- Backs the concave glass mirror of a monochromator, so that the mirror can be tipped, turned and focused from outside the box and then stays put.
- Mirror: 66 mm wide, 30 mm high, 8 mm thick, flat at the back, where it is bonded on.
- Datum: the mirror's centre, seen from behind. The box's end wall, 6 mm thick, has its inner face 10 mm behind the mirror's back.
- Three M3 set screws in that wall push forward at 24 mm left and right, 9 mm down, and at the centre, 10 mm up. A fourth screw, 2 mm below the centre, draws the mirror back against them.
- The box is 84 mm wide and 48 mm high inside.
- Load: the pull of that screw, which must not reach the glass.
- Dark interior, at room temperature.
- Each instrument has two, so 1200 a year.

Glass cannot take screws, so a metal plate behind the mirror takes both the push and the pull. It has the mirror's own outline, 66 x 30 mm, which supports the glass over its whole back and covers all four screw positions.

There are 10 mm between mirror and wall. The plate uses 8 mm and leaves 2 mm for adjustment. The thickness keeps the screws' forces from bending the glass and gives the drawing screw enough thread: an M3x14 passes 6 mm of wall and 2 mm of gap, holds in 6 mm of plate and ends 2 mm short of the mirror.

That thread is the plate's only hole. It lies near the middle of the triangle of set screws, so each of them carries about a third of the pull and none goes slack. The set screws bear on the plain back. One turn, 0.5 mm, of the upper one tips the mirror by 0.5 / 19 rad = 1.5 degrees.

The plate is laser-cut from aluminium 6061, drilled, tapped and anodised black.

The part in CadQuery (millimetres):

```python
"""Mirror plate, drawn in its place in the box: the mirror's centre is at (130, 0, 28), x points back to the end wall and z up."""

import cadquery as cq

PLATE = 8
BEAM = 28
MIRROR = (8, 66, 30)
MIRROR_X = 126

plate = (
    cq.Workplane("YZ", origin=(MIRROR_X + MIRROR[0], 0, BEAM))
    .rect(*MIRROR[1:])
    .moveTo(0, -2)
    .circle(3 / 2)
    .extrude(PLATE)
)

result = plate
```
